On each side of a spraying drone's nose there is a step where the nose housing meets the wider front frame. Spray residue and stalks collect there. Design a small fairing to fill the corner; one shape should serve both sides.

Its place is on the housing's side wall, which is flat and 2.5 mm thick. From the middle of that place, the frame's front face is 28 mm to the rear and stands about 13 mm proud of the wall. That step runs from 18 mm below the middle to 73 mm above it. The wall stays flat from about 20 mm below the middle to 62 mm above it, and curves inward beyond both. An arm's latch lever passes about 30 mm out from the wall.

The wall has two 3.2 mm holes, 11 mm ahead of the middle and 11 mm behind it, for 2.9 x 9.5 tapping screws driven from inside. Nothing loads the fairing but hands, twigs and the hose. It sits in full sun all season. We need 60,000 a year.

Sunlight decides the material: ASA keeps its colour and toughness outdoors, and injection moulding gives the rounded shape in one step.

The fairing is a hollow ramp on a base of 77 x 80 mm. It starts 50 mm ahead of the middle with a blunt toe 1 mm high, is 13 mm high from 15 mm ahead of the middle, like the frame's step, and runs on level to 1 mm from the frame. That leaves 17 mm to the latch lever. Its upper and lower sides lean 6 degrees and its rear end 1 degree, so the mould opens easily; the outer edges of the two sides are rounded by 3 mm. Its upper and lower halves are alike, so it fits left and right.

The corner sets this size. A dome of 46 x 40 mm doesn't fill it: its steep front is a new step 24 mm high, a slot 5 mm wide stays open behind it, and it covers only 38 mm of the frame step's 91 mm. The ramp rises at 19 degrees, so that stalks slide over it, and covers 80 mm. The top 11 mm of the step stays open, because the wall curves inward there.

With one pair of posts at half its height, the fairing could be only 40 mm tall, because the wall curves inward 20 mm below the holes. So it has two pairs, 22 mm above and below half its height. The lower pair takes the screws; on the other side of the nose the fairing is turned upside down, and the other pair takes them. On both sides it reaches from 18 mm below the middle to 62 mm above it, all on the flat of the wall.

Walls are 2 mm. The four posts, 5.2 mm across at the wall, rise inside to the roof with 2.4 mm pilot holes. They end flush with the base, so the screws pull them flat against the housing without bending the shell. With the screws driven from inside, the outer face has no holes to hold residue.

CAD program (CadQuery, mm):

```python
"""Corner cover. Stands on the nose housing's side wall at z = 0; z runs outward, and x to the rear."""

import math
import cadquery as cq


def slope(angle):
    return math.tan(math.radians(angle))


CORNER_COVER = (77, 80, 13)
CORNER_TOE, CORNER_CREST = (-50, 1), -15  # the ramp rises from its blunt toe to its crest, and runs on level to 1 mm from the frame
CORNER_POSTS = [(x, y) for x in (11, -11) for y in (22, -22)]  # the lower pair takes the screws; the cover is turned upside down for the other side of the nose

w, h, depth = CORNER_COVER
toe, lip = CORNER_TOE
rise = (depth - lip) / (CORNER_CREST - toe)


def body(inset):
    """The cover's ramped block, with its top and sides set in."""
    top, crest = depth - inset, CORNER_CREST + 0.17 * inset
    foot_y, top_y = h / 2 - inset + 5 * slope(6), h / 2 - inset - top * slope(6)
    section = (
        cq.Sketch()
        .polygon([(-foot_y, -5), (foot_y, -5), (top_y, top), (-top_y, top), (-foot_y, -5)])
        .vertices(">Y")
        .fillet(3 - inset)
    )
    sections = [
        section.moved(cq.Location(cq.Vector(0, min(x - crest, 0) * rise, x)))
        for x in (toe - 5, crest, toe + w + 5)
    ]
    ends = (
        cq.Workplane("XY")
        .center(toe + (w - inset) / 2, 0)
        .rect(w - inset, 2 * h)
        .extrude(depth + 5, taper=1)
    )
    return cq.Workplane("YZ").placeSketch(*sections).loft(ruled=True).intersect(ends)


posts = cq.Workplane("XY").pushPoints(CORNER_POSTS).circle(5.2 / 2).extrude(depth - 1, taper=-0.5)
holes = cq.Workplane("XY").pushPoints(CORNER_POSTS).circle(2.4 / 2).extrude(depth - 3, taper=0.5)

result = body(0).cut(body(2)).union(posts).cut(holes)
```
